240 a year are needed of the running surface for a clean-room crane's wheels, four to a crane. Each sits on a steel rim 170 mm in diameter and 50 mm wide, and the wheel's axis runs 100 mm above a flat track whose tread is also 50 mm wide. A wheel carries up to 2.5 kN when the frame rocks onto two diagonal wheels. It rolls at 2 m/s, and a driven one passes up to 950 N to the track. The crane can shift a few millimetres sideways on the tread. The room is ISO class 5 at 22 °C, so the surface should run quietly and shed little.

Bare steel on the track would be noisy and grip poorly, so the rim gets an elastic tread. Polyurethane resists wear well and can be cast straight onto the primed rim in an open mould, a cheap tool for a few hundred pieces. The bond needs no groove or lip: 950 N at the tread is 1,118 N at the rim, and over 26,700 mm² that is only 0.04 MPa.

The shape is a plain ring, 15 mm thick between the 170 mm rim and the 200 mm running diameter. It covers the rim's full 50 mm. Both tread edges are rounded to 3 mm, which leaves a flat of 44 mm. The flat stays wholly on the track when the crane shifts 3 mm to either side, and no sharp edge is left to chip. The mould's floor forms one of these radii; the other, at the open top, is turned after curing, when the poured face is trimmed flush with the rim.

The model, in build123d:

```python
"""Tyre, about the wheel's axis. z = 0 is the outer face of the crane's frame; the tyre and its rim run from z = 10 to 60."""

from math import dist
from build123d import *

FRAME_X = 300
WHEEL_D, WHEEL_W, TYRE, WHEEL_X = 200, 50, 15, 335
HUB_LENGTH = WHEEL_X + WHEEL_W / 2 - FRAME_X


def outline(*corners):
    """A face through corners (u, v); a third number rounds that corner."""
    with BuildSketch() as sketch:
        Polygon(*(corner[:2] for corner in corners), align=None)
        for radius in sorted({corner[2] for corner in corners if len(corner) > 2}):
            fillet([v for v in sketch.vertices() if any(c[2:] == (radius,) and dist(c[:2], (v.X, v.Y)) < 1e-4 for c in corners)], radius)
    return sketch.sketch


def turned(*profile, mode=Mode.ADD):
    """Revolves corners (r, z) about z."""
    revolve(Plane.XZ * outline(*profile), Axis.Z, mode=mode)


tread, inner = WHEEL_D / 2, HUB_LENGTH - WHEEL_W
with BuildPart() as part:
    turned((tread - TYRE, inner), (tread, inner, 3), (tread, HUB_LENGTH, 3), (tread - TYRE, HUB_LENGTH))

result = part.part
```
